- A suction fan on a cleaning robot blows damp air down through the chassis. This part must quieten it and let it out under the robot, away from the inlet.
- Datum: the chassis's underside on the robot's midline, level with the fan's pipe. The floor is 172 mm below.
- Pipe: 32 mm bore, 116 to the right, opening 12 below the underside.
- A foam sheet 240 x 100 x 10 mm will be bonded inside.
- Neighbours: the brush deck's hood from 40 ahead, at 64 and more below the underside; wheel mounts from 148 each side, 8 behind; the rear tool from 84 behind.
- M4 nuts can be welded to the chassis wherever they suit.
- Steps of 10 mm pass beneath. Water collects inside.
- One per robot, 1,000 a year.

The chassis can serve as the roof, so I need only an open tray: 280 x 68 mm at the top and 128 deep, which fits between the wheel mounts and leaves 44 mm over the floor. It is moulded in ABS with 2 mm walls, 1 degree of draft and 14 mm corners; the loads are small and the air is damp.

Air enters at the right end. The outlet is in the rear wall on the left half, so the air must pass along the long front wall, where the foam goes. Eleven slots of 5 x 36 mm open about 1,920 mm², against 804 mm² in the pipe. The air therefore leaves at less than half its speed, which helps the noise. One slide forms them all.

Four ears, 24 x 16 mm, take M4 screws from below. An 8 mm hole in the floor lets the water out.

The model, in CadQuery:

```python
"""Silencer pan. z = 0 is the floor and y = 0 lies 74 ahead of the pipe, so the brief's datum is at (0, 74, 172). The robot drives toward -y; +x is its left side."""

import math
import cadquery as cq

DRAFT = 1
UNDER = 172
CLEAR = {3: 3.4, 4: 4.5, 5: 5.5, 6: 6.6, 8: 9}  # ISO 273, medium
PAN_HALF, PAN_Y, PAN_FOOT, PAN_WALL, PAN_SLOTS = 140, (40, 108), 44, 2, (range(20, 125, 10), 5, 56, 92)  # the silencer; its slots: places, width, from, to


def pair(x, y):
    """A place on the left and its twin on the right."""
    return [(x, y), (-x, y)]


PAN_SCREWS = pair(100, PAN_Y[0] - 7) + pair(80, PAN_Y[1] + 7)


def pan_form(inset):
    section = (
        cq.Sketch()
        .rect(2 * (PAN_HALF - inset), PAN_Y[1] - PAN_Y[0] - 2 * inset)
        .vertices()
        .fillet(14 - inset)
    )
    return (
        cq.Workplane("XY", origin=(0, sum(PAN_Y) / 2, UNDER))
        .workplane(invert=True)
        .placeSketch(section)
        .extrude(UNDER - PAN_FOOT - inset, taper=DRAFT)
    )


places, wide, low, high = PAN_SLOTS

ears = (
    cq.Workplane("XY", origin=(0, 0, UNDER))
    .pushPoints(PAN_SCREWS)
    .rect(24, 16)
    .extrude(-PAN_WALL)
    .edges("|Z")
    .fillet(4)
)

outlet = (
    cq.Workplane("XZ", origin=(0, PAN_Y[1], 0))
    .pushPoints([(x, (low + high) / 2) for x in places])
    .slot2D(high - low, wide, 90)
    .extrude(3 * PAN_WALL)
)

screw_holes = (
    cq.Workplane("XY", origin=(0, 0, UNDER))
    .pushPoints(PAN_SCREWS)
    .circle(CLEAR[4] / 2)
    .extrude(-PAN_WALL)
)

drain = (
    cq.Workplane("XY", origin=(PAN_HALF - 16, PAN_Y[0] + 16, PAN_FOOT))
    .circle(8 / 2)
    .extrude(2 * PAN_WALL)
)

result = (
    pan_form(0)
    .union(ears)
    .cut(pan_form(PAN_WALL))
    .cut(outlet)
    .cut(screw_holes)
    .cut(drain)
)
```
